A toy stunt car of 500 g drives and spins on the spot on four such tyres, indoors and in dry yards, and may land on them from 900 mm; 400,000 are needed a year. Measured from the wheel's centre, the rim offers two seats 36 mm across from 12.05 to 15 mm on each side and a band of 37.6 mm between them, the car's underside lies 19 mm below the axle and needs 10 mm of clearance, a motor housing stands 37.8 mm along the car from the axle, and the side of the car is 21.5 mm inboard. The wheel turns at up to 523 rpm, and the tyre must stay on by its own grip.

Clearance asks for a radius of at least 29 mm and the motor housing allows less than 37.8 mm, so I choose 31 mm. The tyre is about 34 mm wide, which leaves 4.5 mm to the car's side.

It is hollow with a 2 mm wall, so that it gives way on landing and stays light. TPE grips like rubber and is injection moulded without curing. The bead bore is 35.4 mm and stretches 1.7 percent on the rim. The core inside is 58 mm across, and the tyre is stripped off it while warm.

The crown is part of a ball, so the tyre touches the floor near its middle and scrubs less when the car spins. Four slides form the tread: 14 repeats of angled grooves 0.9 mm deep on each side of a centre rib. The two grooves beside the rib are deeper and still leave 0.8 mm of wall.

The part in CadQuery (millimetres):

```python
"""Tyre."""

import math
import cadquery as cq

TYRE_R = 31
TYRE_WALL, CROWN_HALF = 2, 22.5  # the crown is a ball's zone of so many degrees to each side
TYRE_SKIN = [(17.7, 15), (21.5, 16.8), (24.9, 16.6), (27.1, 14.8)]  # (radius, z) from the bead to the shoulder
TYRE_LINER = [(20, 12.1), (21.2, 14.5), (23.7, 15), (25.4, 13.6)]
TREAD_DEPTH, TREAD_BLOCKS, TREAD_SIPES, TREAD_RIB = 0.9, 14, 3, 2
TREAD_GROOVES = [[(0, 2.5), (1.3, 2.5), (1.3, 6.6), (5.4, 6.6), (5.4, 15.6), (4.1, 15.6), (4.1, 7.9), (0, 7.9)],
                 [(-5.2, 5), (-3.9, 5), (-3.9, 10.2), (-0.8, 10.2), (-0.8, 15.6), (-2.1, 15.6), (-2.1, 11.5), (-5.2, 11.5)]]


def polar(radius, degrees):
    return radius * math.cos(math.radians(degrees)), radius * math.sin(math.radians(degrees))


TYRE_OUTSIDE, TYRE_INSIDE = ([*rows, polar(r, CROWN_HALF), (r, 0)] for rows, r in ((TYRE_SKIN, TYRE_R), (TYRE_LINER, TYRE_R - TYRE_WALL)))


def both_sides(rows):
    """The rows' mirror image, then the rows themselves, from -z to +z."""
    return [(r, -z) for r, z in rows] + rows[-2::-1]


def arcs(sketch, line):
    """Draws arcs through the points of a line, from its first point."""
    for middle, end in zip(line[1::2], line[2::2]):
        sketch = sketch.threePointArc(middle, end)
    return sketch


def turn(section, degrees):
    """Revolves a section about Z, half of the angle to each side of +x."""
    return section.revolve(degrees, (0, 0, 0), (0, 1, 0)).rotate((0, 0, 0), (0, 0, 1), -degrees / 2)


bead_r, pitch = TYRE_SKIN[0][0], 360 / TREAD_BLOCKS
floor = [(r * (1 - TREAD_DEPTH / TYRE_R), z * (1 - TREAD_DEPTH / TYRE_R)) for r, z in TYRE_OUTSIDE[2:]]
floor_line = both_sides(floor)
carcass = turn(
    arcs(cq.Workplane("XZ").moveTo(*floor_line[0]), floor_line)
    .lineTo(5, floor[0][1])
    .lineTo(5, -floor[0][1])
    .close(),
    180,
)
grooves = [
    cq.Workplane("YZ", origin=(TYRE_R - 9, 0, 0)).polyline(g).close().extrude(10).cut(carcass)
    for g in TREAD_GROOVES
]

skin, liner = both_sides(TYRE_OUTSIDE), both_sides(TYRE_INSIDE)[::-1]
section = arcs(cq.Workplane("XZ").moveTo(*skin[0]), skin).lineTo(bead_r, liner[0][1]).lineTo(*liner[0])
section = arcs(section, liner).lineTo(bead_r, liner[-1][1]).close()
block = turn(section, pitch)
for side in (-1, 1):  # the grooves beside the centre rib
    points = [(TYRE_R + r, side * (TREAD_RIB + z)) for r, z in ((-1.2, 0), (1, -0.6), (1, 1.4), (-1.3, 0.9))]
    block = block.cut(turn(cq.Workplane("XZ").polyline(points).close(), 180))
for half in (0, 1):
    for g in grooves:
        block = block.cut(g.rotate((0, 0, 0), (1, 0, 0), 180 * half))
sipes = (
    cq.Workplane("XY")
    .polarArray(TYRE_R, pitch / TREAD_SIPES / 2 - pitch / 2, pitch / TREAD_SIPES, TREAD_SIPES, fill=False)
    .box(0.9, 0.9, 2 * TREAD_RIB)
)
block = block.cut(sipes).solids().val()

first, *others = [block.moved(cq.Location((0, 0, 0), (0, 0, 1), k * pitch)) for k in range(TREAD_BLOCKS)]
result = cq.Workplane(obj=first.fuse(*others, glue=True)).clean()
```
